Job: carry the sliding motion of a sleeve to the two links that twist a tail rotor's blades. The part spins with the shaft at 6,000 rpm, so it has to balance.

Origin on the shaft's axis, x along the blades. The sleeve's seat is 7.97 mm across and 6 mm long, and ends at a shoulder 10.5 mm across. The link eyes are 4 mm wide and 6 mm across, centred at (11.75, 9) and (-11.75, -9) in the middle of the seat's length. They swing 5° each way on 2 mm pins, 10 mm long, which lie along x and must stay put in your part.

The servo behind it all can push with 156 N along the shaft, half to each link. It works in the open air. Quantity: 100 a year.

The two links sit opposite each other, so the outline is the same when turned half round, and it balances by its shape. It is milled from 7075 flat bar, as thick as the sleeve's seat is long, 6 mm.

Each end is a fork 10 mm wide, to match the pin. A 4.2 mm slot leaves the eye 0.1 mm each side, with 2.9 mm of metal in each cheek. The pin holes are reamed to 1.98 mm, so the pins press in and the eyes turn on them.

The middle is 14 mm wide with an 8 mm bore, bonded to the sleeve. That is the weakest section: 78 N × 11.75 mm over 36 mm³ gives 25 MPa. Inside corners have a 1.6 mm radius, small enough to keep the slots short and still millable.

The part in build123d (millimetres):

```python
"""Pitch plate."""

import math
from types import SimpleNamespace as Sizes
from build123d import *

UP = (0, 0, 1)
RIGHT = (1, 0, 0)
UNDER = (Align.CENTER, Align.CENTER, Align.MAX)
PRESS = 0.02  # interference of press fits


def spot(x, y, z, out=UP, x_dir=None):
    """A place whose z axis points out of the work: holes are cut, and screws stand, on such places."""
    return Location(Plane((x, y, z), x_dir=x_dir, z_dir=out))


def polar(r, angle):
    return r * math.cos(math.radians(angle)), r * math.sin(math.radians(angle))


BALL_W = 7
FORK_GAP = 4.2
FORK_W = 10
FORK_END = 2.75
PIN_D = 2
TAIL_GRIP = Sizes(d=13, h=11, side=5.5, start=6.5, shoulder=9.5, thrust=14, stack=21, fork=24, bolt=34, end=39, slot=6, bore=5.5, hole=3.1, screw=2.5, bearing=(4, 8, 3), thrust_d=8, thrust_w=3.5, backing=0,
                  tap=2.5, taps=(11.75,), plugs=())
TAIL_HORN = (TAIL_GRIP.taps[0], TAIL_GRIP.side + BALL_W / 2)
PITCH_PLATE_T, PITCH_PLATE_W = 6, 14
SLIDER_BEARING = (8, 16, 5)


def drill(places, d, depth):
    with Locations(*places):
        Cylinder(d / 2, depth, align=UNDER, mode=Mode.SUBTRACT)


def inside_corners(sketch):
    """The vertices of a sketch's outline at which the metal turns inward."""
    face = sketch.face()
    ring = lambda v: sum(face.is_inside(Vector(v) + Vector(polar(0.2, 7 + 22.5 * k))) for k in range(16))
    return [v for v in face.outer_wire().vertices() if ring(v) > 8]


PITCH_PLATE_PINS = [Rot(0, 0, a) * spot(TAIL_HORN[0] + FORK_W / 2, TAIL_HORN[1], 0, RIGHT) for a in (0, 180)]

x, y = TAIL_HORN
half = [(x + FORK_W / 2, 1), (x + FORK_W / 2, y + FORK_END), (x - FORK_W / 2, y + FORK_END), (x - FORK_W / 2, PITCH_PLATE_W / 2), (-4, PITCH_PLATE_W / 2)]
with BuildPart() as part:
    with BuildSketch() as plan:
        with BuildLine():
            Polyline(*half, *[(-u, -v) for u, v in half], close=True)
        make_face()
        fillet(inside_corners(plan), 1.6)
        with Locations((x, y), (-x, -y)):
            RectangleRounded(FORK_GAP, 11, 1.6, mode=Mode.SUBTRACT)
        Circle(SLIDER_BEARING[0] / 2, mode=Mode.SUBTRACT)
    extrude(amount=PITCH_PLATE_T / 2, both=True)
    drill(PITCH_PLATE_PINS, PIN_D - PRESS, FORK_W)

result = part.part
```
